- The outer skin of a linear motor's moving shaft: it holds the magnets and slides in two plain bushes.
- Datum: the shaft's middle.
- Bushes: 30.1 mm bore.
- Inside: a bonded stack of magnets and steel discs, 27.8 mm in diameter and 357.5 mm long, centred.
- An end plug at each end, with its shoulder 202 mm from the middle and a 28.14 mm spigot that reaches 22 mm in.
- The magnets work on coils outside, so every millimetre between them costs force, and the field must not be shorted.
- Loads: 643 N along the shaft; 66 N m of bending at a bush when someone leans on the end.
- Wet, about 100 °C. 300 a year.

The tube must be thin, non-magnetic, rustproof and smooth. Stainless 316 meets all four. I start from drawn tube, face it to 404 mm, bore the ends and grind the outside centreless to 30 mm for the bushes.

The drawn bore is 28 mm, which leaves 0.1 mm round the magnets for adhesive and a wall of only 1 mm. Its section modulus is π/32 × (30⁴ − 28⁴) / 30 = 639 mm³, so 66 N m gives 103 MPa. That is about half of the steel's yield strength.

A drawn bore is not accurate enough for the plugs' bond and seal. Each end is therefore bored to 28.2 mm for 22.5 mm, half a millimetre deeper than the spigot, so that the plug seats on its shoulder. The wall there is still 0.9 mm, and 643 N along it gives only 8 MPa. A 0.3 mm chamfer leads the plug in.

The model, in CadQuery:

```python
"""Shaft tube, along z; z = 0 is one end of it, 202 mm from the shaft's middle."""

import cadquery as cq

EDGE, BREAK = 0.5, 0.3  # extra depth of the seat past the plug's spigot; lead-in chamfer
SHAFT_D, SHAFT_L = 30, 430
SHAFT_ID, PLUG_SEAT = 28, 28.2  # the drawn bore; bored to size at each end
PLUG_L = 35
PLUG_HEAD = 13
TUBE_L, PLUG_SEAT_L = SHAFT_L - 2 * PLUG_HEAD, PLUG_L - PLUG_HEAD + EDGE


def revolved(profile):
    """The solid turned about z, from (diameter, z) corners."""
    return (
        cq.Workplane("XZ")
        .polyline([(d / 2, z) for d, z in profile])
        .close()
        .revolve(360, (0, 0, 0), (0, 1, 0))
    )


seat = [(SHAFT_D, 0), (PLUG_SEAT + 2 * BREAK, 0), (PLUG_SEAT, BREAK), (PLUG_SEAT, PLUG_SEAT_L), (SHAFT_ID, PLUG_SEAT_L)]
shaft = revolved(seat + [(d, TUBE_L - z) for d, z in reversed(seat)])

result = shaft
```
